Drones need 120,000 of these a year, half for the left side and half for the right: an arm that carries a rear motor and swings 96° about an upright pivot. From the pivot's axis, with x along the arm and z from a common hinge level, the motor stands at x 62.2 on a 21 mm base with M2 threads on 12 and 16 mm circles; it lifts 3.2 N and twists with up to 0.036 N m. The body holds the pivot between ledges at z -7.3 and 9.5, each with a socket 10 mm wide and 2.2 mm deep and a 0.3 mm shim, and stops the arm's flanks, 12.4 mm apart. A spring detent enters the pivot from above, 7.4 mm round with 2.2 mm ears out to 4.9 mm radius, reaches down to z -2.5 and passes the motor's wires; folded, another motor's pod fills the space below z 0 at the motor. The motor's wires leave its base 5.8 mm toward the pivot and 5.2 mm to either side of its axis, and its shaft's clip, 3.8 mm wide, stands out 0.7 mm below the base. A light board of 18 x 7 x 0.8 mm lies in the arm from x 27.9 to 45.9, its upper face at z -1.6, on one 1.4 mm thread-forming screw at x 30.6. A 1.2 mm cover, 0.55 mm wider than the hollow on each side, is welded in flush from below. Used dry, at 0 to 40 °C.

Left and right can share a tool if the arm is symmetrical about its length. It is, apart from the wire hole under the motor, which serves on either side.

I mould it in PA6-GF30 with 1.4 mm walls, hollow and open underneath. The eye is 16 mm high, which leaves 0.2 mm between ledges and shims. Trunnions of 9.8 mm at both ends turn in the sockets. They are about 19 mm apart, so thrust loads each with 3.2 x 62/19 = 10 N.

The upper trunnion is bored 7.6 mm for the detent, with two keyways, cut right through its 1.1 mm wall, that make it turn with the arm. Below the detent a passage leads the wires from the eye into the hollow.

Past x 45 the underside climbs from z -7 to z 0.3, so that the pod, held level, clears the other one by 0.3 mm. The 0.2 mm play in the sockets lets it sag by 0.2 x 62/19 = 0.65 mm, though, so it will touch: its edge, rounded by 0.6 mm, has to ride up the last 0.35 mm, and the pod then rests on the other one. As drawn it misses that need, and its underside must go up to z 0.9: at the pod's far edge, x 74, the sag is 0.2 x 74/19 = 0.78 mm. The cover rises with it, its inner face to z 2.1. That still clears the motor screws' heads, which reach down to 5.6 - 1.4 - 1.6 = z 2.6, and leaves 2.1 mm under the motor's floor for the wires, laid side by side. The motor stands in a cup 3.4 mm deep and is screwed from below.

The model, in CadQuery:

```python
"""Rear arm. Drawn on its pivot, x along the arm; left and right are the same piece."""

import math
import cadquery as cq

WALL = 1.2
DRAFT = 0.6                     # degrees
FILLET = 0.6
PLAY = 0.2                      # running fits between mouldings
PILOT_S = 1.1
BOSS_S = 3.0
ROTOR_X, ROTOR_Y = 85, 82.5
HINGE_Z = 102.5                 # the common hinge level, above the floor; z 0 of this arm
REAR_HINGE, REAR_FOLD = (27, 60), 96
REAR_REACH = math.dist(REAR_HINGE, (ROTOR_X, ROTOR_Y))
DECK_Z = 112
ARM_TOP, ARM_WALL = 9, 1.4
LEDGE, SHEAR = 0.55, 0.2        # a cover's weld: it is sunk onto a ledge, through a step that is this much too narrow on each side
POD_D, POD_R = 24, 0.6
REAR_WIDTH, REAR_BOTTOM, REAR_POD_BOTTOM = 12.4, -7, 0.3
REAR_KNEE = (45, 49)
MOTOR_Z = 5.6                   # seat in the pod
RAMP, CREST, OVERRUN = 0.036, 3, 10                     # mm a degree; in degrees, half the crest's flat and the run past a stop
DETENT_D, DETENT_BODY, DETENT_EAR = 7.4, 2.4, 4.9
SPRING_D = 6.6
EAR_W = 2.2
KEY_PLAY = 0.1
WIRE_D = 3.6
PIVOT_D = 9.8
PIVOT_L = 2.0
SOCKET_DEPTH = 2.2
REAR_SEAT, PASSAGE_Z = DECK_Z + SOCKET_DEPTH - 0.1 - HINGE_Z, 1.2
MOTOR_BASE_D = 21
MOTOR_HOLES = [(6, 0), (-6, 0), (0, 8), (0, -8)]        # M2 on 12 and 16 mm
MOTOR_WIRES = (-5.8, 5.2)
LIGHT_HOLE = -6.3
REAR_LIGHT = (36.9, 0, -1.6)


def lean(height, draft=DRAFT):
    return abs(height) * math.tan(math.radians(draft))


def rect(x0, x1, y0, y1):
    return [(x0, y0), (x1, y0), (x1, y1), (x0, y1)]


def inset(points, by):
    """The outline moved inward. A point's third number is its corner radius."""
    n = len(points)
    way = math.copysign(1, sum(points[i - 1][0] * p[1] - p[0] * points[i - 1][1] for i, p in enumerate(points)))
    moved = []
    for i, p in enumerate(points):
        here = cq.Vector(*p[:2])
        a = (here - cq.Vector(*points[i - 1][:2])).normalized()
        b = (cq.Vector(*points[(i + 1) % n][:2]) - here).normalized()
        turn = way * a.cross(b).z
        q = here + (b - a) * (by / turn)
        r = p[2] if len(p) > 2 else 0
        moved.append((q.x, q.y, r and max(r - math.copysign(1, turn) * by, 0.25)))
    return moved


def sketch(points, at=0, on="XY"):
    """A closed outline with rounded corners."""
    corners = []
    for i, p in enumerate(points):
        here, r = cq.Vector(*p[:2]), p[2] if len(p) > 2 else 0
        if not r:
            corners.append([here])
            continue
        a, b = ((cq.Vector(*points[k % len(points)][:2]) - here).normalized() for k in (i - 1, i + 1))
        half = a.getAngle(b) / 2
        reach = r / math.tan(half)
        corners.append([here + a * reach, here + (a + b).normalized() * (r / math.sin(half) - r), here + b * reach])
    start = corners[0][0]
    drawn = cq.Workplane(on).workplane(offset=at).moveTo(start.x, start.y)
    for i, corner in enumerate(corners):
        if i:
            drawn = drawn.lineTo(corner[0].x, corner[0].y)
        if len(corner) == 3:
            drawn = drawn.threePointArc((corner[1].x, corner[1].y), (corner[2].x, corner[2].y))
    return drawn.close()


def lofted(*levels):
    """A solid through (outline, height) levels."""
    return cq.Workplane(obj=cq.Solid.makeLoft([sketch(points, at).val() for points, at in levels], True))


def prism(points, start, end, draft=DRAFT):
    """The outline at start, extruded to end and narrowing by the draft."""
    return lofted((points, start), (inset(points, lean(end - start, draft)), end))


def spindle(profile, at=(0, 0)):
    """A solid of revolution from (diameter, height) points."""
    outline = [(0, profile[0][1]), *[(p[0] / 2, *p[1:]) for p in profile], (0, profile[-1][1])]
    return sketch(outline, on="XZ").revolve(360, (0, 0, 0), (0, 1, 0)).translate((at[0], at[1], 0))


def post(at, d, start, end, draft=DRAFT):
    """A round pin, d across at start."""
    return spindle([(d, start), (d - 2 * lean(end - start, draft), end)], at)


def eased(hollow):
    """A hollow with its corners rounded, all but the edges of its mouth underneath."""
    return hollow.edges("not <Z").fillet(FILLET)


def waisted(points, level, low, high):
    """An extrusion that is widest at the mould's parting."""
    return lofted((inset(points, lean(level - low)), low), (points, level), (inset(points, lean(high - level)), high))


def pod(at, bottom):
    return spindle([(POD_D, bottom, POD_R), (POD_D - 2 * lean(ARM_TOP - bottom), ARM_TOP)], at)


def rear_plan(start=0):
    half, neck = REAR_WIDTH / 2, REAR_REACH - POD_D / 2
    return [(start, -half), (neck + 0.6, -half, 4), (neck + 5, -half - 3), (neck + 5, half + 3), (neck + 0.6, half, 4), (start, half)]


def rear_underside(rise=0):
    low, high = REAR_KNEE[0] - rise / 2, REAR_KNEE[1] - rise / 2
    return sketch([(-10, REAR_BOTTOM + rise), (low, REAR_BOTTOM + rise, 3.5 - rise), (high, REAR_POD_BOTTOM + rise, 2.5 + rise),
                   (90, REAR_POD_BOTTOM + rise), (90, 14), (-10, 14)], on="XZ").extrude(25, both=True)


def rear_body():
    level = REAR_POD_BOTTOM
    return (
        waisted(rear_plan(), level, REAR_BOTTOM, ARM_TOP)
        .union(spindle([(REAR_WIDTH - 2 * lean(level - REAR_BOTTOM), REAR_BOTTOM), (REAR_WIDTH, level),
                        (REAR_WIDTH - 2 * lean(ARM_TOP - level), ARM_TOP)]))
        .union(pod((REAR_REACH, 0), level))
        .intersect(rear_underside())
    )


REBATES = [(ARM_WALL - LEDGE - 0.05, WALL / 2), (ARM_WALL - LEDGE + SHEAR, WALL)]


def pod_room(at, wall, bottom):
    return post(at, POD_D - 2 * wall + 2 * lean(bottom), bottom, MOTOR_Z - wall)


def pod_seat(at, wall):
    """The cup that the motor stands in, seen from inside the arm."""
    return post(at, POD_D - 3.1 + 2 * wall, MOTOR_Z - wall, ARM_TOP + 1, -DRAFT)


def motor_mount():
    """The motor's seat, screw holes and wire way."""
    return (
        cq.Workplane("XY", origin=(REAR_REACH, 0, MOTOR_Z - 2))
        .pushPoints(MOTOR_HOLES).circle(2.2 / 2).extrude(3)
        .pushPoints([(0, 0)]).circle(5.5 / 2).extrude(3)
        .pushPoints([MOTOR_WIRES]).circle(WIRE_D / 2).extrude(3)
        .union(post((REAR_REACH, 0), MOTOR_BASE_D + PLAY, MOTOR_Z, ARM_TOP + 1, -DRAFT))
    )


def cam_bore(mouth, through):
    """Room for a cartridge whose seat's face is at z 0: the cam's bore with two keyways, and the way of its spring."""
    lift = RAMP * (REAR_FOLD / 2 - 2 * CREST)           # how far the cam rises from a stop to the crest
    cam_depth = lift + 2 * RAMP * OVERRUN               # from the seat's face to the cam's, with the arm on a stop
    floor, half = -cam_depth - DETENT_BODY - lift - 0.3, (EAR_W + KEY_PLAY) / 2
    bore = DETENT_D + PLAY
    return (
        spindle([(bore + 0.4, mouth), (bore + 2 * lean(floor), mouth - 0.3), (bore, floor), (SPRING_D + 0.6, floor), (SPRING_D + 0.5, through)])
        .union(prism(rect(-half, half, -DETENT_EAR - PLAY, DETENT_EAR + PLAY), floor, mouth, -0.5))
    )


def rear_room(wall=ARM_WALL):
    """The hollow of the rear arm, open underneath; a passage leads under the cartridge into the eye."""
    bottom, start = REAR_BOTTOM - PIVOT_L - 1, PIVOT_D / 2 - 0.8
    channel = prism(inset(rear_plan(start), wall - lean(bottom)), bottom, ARM_TOP - wall).cut(pod_seat((REAR_REACH, 0), wall))
    under_pod = pod_room((REAR_REACH, 0), wall, bottom)
    if wall == ARM_WALL:
        channel, under_pod = eased(channel), eased(under_pod)
    ceiling = PASSAGE_Z - wall
    return (
        channel.union(under_pod)
        .union(post((0, 0), PIVOT_D + 0.4 - 2 * wall, bottom, ceiling))
        .union(prism(rect(0, 8, wall - 3.3, 3.3 - wall), bottom, ceiling))
    )


def rear_cover_top(rise):
    """All that lies above the inner face of the rear arm's cover, or round the pivot."""
    return rear_underside(rise).union(post((0, 0), PIVOT_D + 1.4, -12, 0, -DRAFT))


arm = rear_body()
for root, end in ((ARM_TOP - 0.5, ARM_TOP + PIVOT_L + 0.4), (REAR_BOTTOM + 0.5, REAR_BOTTOM - PIVOT_L - 0.2)):
    arm = arm.union(spindle([(PIVOT_D + 0.06, root), (PIVOT_D - 0.04, end - math.copysign(0.3, end)), (PIVOT_D - 0.4, end)]))
arm = arm.cut(rear_room())
for wall, depth in REBATES:
    arm = arm.cut(rear_room(wall).cut(rear_cover_top(depth)))
arm = arm.cut(cam_bore(ARM_TOP + PIVOT_L + 0.4 - REAR_SEAT, PASSAGE_Z - 2 - REAR_SEAT).translate((0, 0, REAR_SEAT)))
arm = arm.cut(motor_mount())

# Cored hole for a thread-forming screw; PILOT_S is its size halfway down the screw.
light_hole, light_z = (REAR_LIGHT[0] + LIGHT_HOLE, REAR_LIGHT[1]), REAR_LIGHT[2]
arm = arm.union(post(light_hole, BOSS_S, light_z, ARM_TOP - 1, -DRAFT))
arm = arm.cut(post(light_hole, PILOT_S + 2 * lean(2), light_z, light_z + 4))

result = arm
```
